This shaft takes a motor's torque into the first of eight belt-linked spindles. z = 0 is the underside of its upper bearing.

- Bearing: bronze bush, 4.00 mm bore, z 0 to 4, which also takes 21 N of upward thrust.
- Coupling: 4.0 mm D-bore, flat 1.5 mm from the axis, z 5.5 to 12.5.
- Pulley: z −15.5 to −0.2. Its lower 7 mm have two flats 3.32 mm apart, the rest a 5.00 mm round bore. A spring pushes it up; the shaft must stop it.
- Clutch gear: the same flats in a 5.12 mm bore, sliding 1 mm up from z −28.8.
- Retaining ring: 2.98 mm bore, pressed on from below, z −31 to −29.2.
- Lower bearing: 3.00 mm blind bore, z −31.3 to −37.6.

Peak torque is 1 N m; the belt pulls sideways with 160 N near z −8. Speed 125 rpm, greased. 1,500 a year.

All the seats share one axis, so the shaft is turned from stainless 420, has its flats milled, and is hardened and ground where it runs.

The body is 4.97 mm. Two flats, 3.2 mm apart, run from its lower end at z −29.2 up to z −8.5 and key gear and pulley. Where they end, the full round body forms the shoulder that stops the pulley, and centres its upper bore.

The upper journal is 3.97 mm. Its step at z 0 takes the thrust under the bush. It rises to z 11, with a flat 1.485 mm from the axis over its last 5.5 mm for the coupling. Below the body, a 3.00 mm seat gives the ring 0.02 mm of press, and a 2.96 mm end runs in the lower bore down to z −37.

At the flats' upper end, 1 N m gives 16 × 1,000 / (π × 3.2³) = 155 MPa of torsion, and the belt about 1,160 N mm / 7.3 mm³ = 160 MPa of bending; both are low for hardened 420.

CAD program (build123d, mm):

```python
"""Drive shank. Here the underside of the upper bearing is at z = 36 (PLATE_Z), so each z is 36 more than in the brief."""

from build123d import *

RING_Z = 4
RING_H = 2.2
TOOTH_H = 1
GEAR_Z = RING_Z + RING_H + TOOTH_H
STOP_H = 1.8
STOP_LIFT = 0.4
STOP_Z = GEAR_Z - STOP_LIFT - STOP_H
STUB_D, STUB_FIT, SHANK_END, SHANK_CHAMFER = 3, 0.04, -1, 0.3
SHANK_D, SHANK_AF, SHANK_FLAT_Z, PILOT_Z, PLATE_Z = 5, 3.2, STOP_Z + STOP_H, 27.5, 36
JOURNAL_D, JOURNAL_FIT, SHAFT_FLAT = 4, 0.03, 1.5  # SHAFT_FLAT: from the axis, as on the motor's shaft
SHANK_TOP, DRIVE_SHANK_TOP = 40.5, 47  # only the first shank rises into the coupling; the other seven end at SHANK_TOP, below it
COUPLING_Z = 41.5
UP = (Align.CENTER, Align.CENTER, Align.MIN)


def shank_rounds(top):
    """Stub, ring's seat, body and journal: diameter, from, to."""
    return [(STUB_D - STUB_FIT, SHANK_END, STOP_Z), (STUB_D, STOP_Z, SHANK_FLAT_Z), (SHANK_D - JOURNAL_FIT, SHANK_FLAT_Z, PLATE_Z), (JOURNAL_D - JOURNAL_FIT, PLATE_Z, top)]


def make_shank(top=SHANK_TOP):
    with BuildPart() as shank:
        for d, z0, z1 in shank_rounds(top):
            with Locations((0, 0, z0)):
                Cylinder(d / 2, z1 - z0, align=UP)
        levels = shank.edges().filter_by(GeomType.CIRCLE).group_by(Axis.Z)
        chamfer([*levels[0], levels[2].sort_by(SortBy.RADIUS)[-1], *levels[-1]], SHANK_CHAMFER)
        with Locations(*[(s * (SHANK_AF + SHANK_D) / 2, 0, SHANK_FLAT_Z) for s in (-1, 1)]):
            Box(SHANK_D, SHANK_D, PILOT_Z - SHANK_FLAT_Z, align=UP, mode=Mode.SUBTRACT)
    return shank.part


with BuildPart() as shank:
    add(make_shank(DRIVE_SHANK_TOP))
    with Locations((SHAFT_FLAT - JOURNAL_FIT / 2 + JOURNAL_D / 2, 0, COUPLING_Z)):  # flat for the coupling
        Box(JOURNAL_D, JOURNAL_D, DRIVE_SHANK_TOP - COUPLING_Z, align=UP, mode=Mode.SUBTRACT)

result = shank.part
```
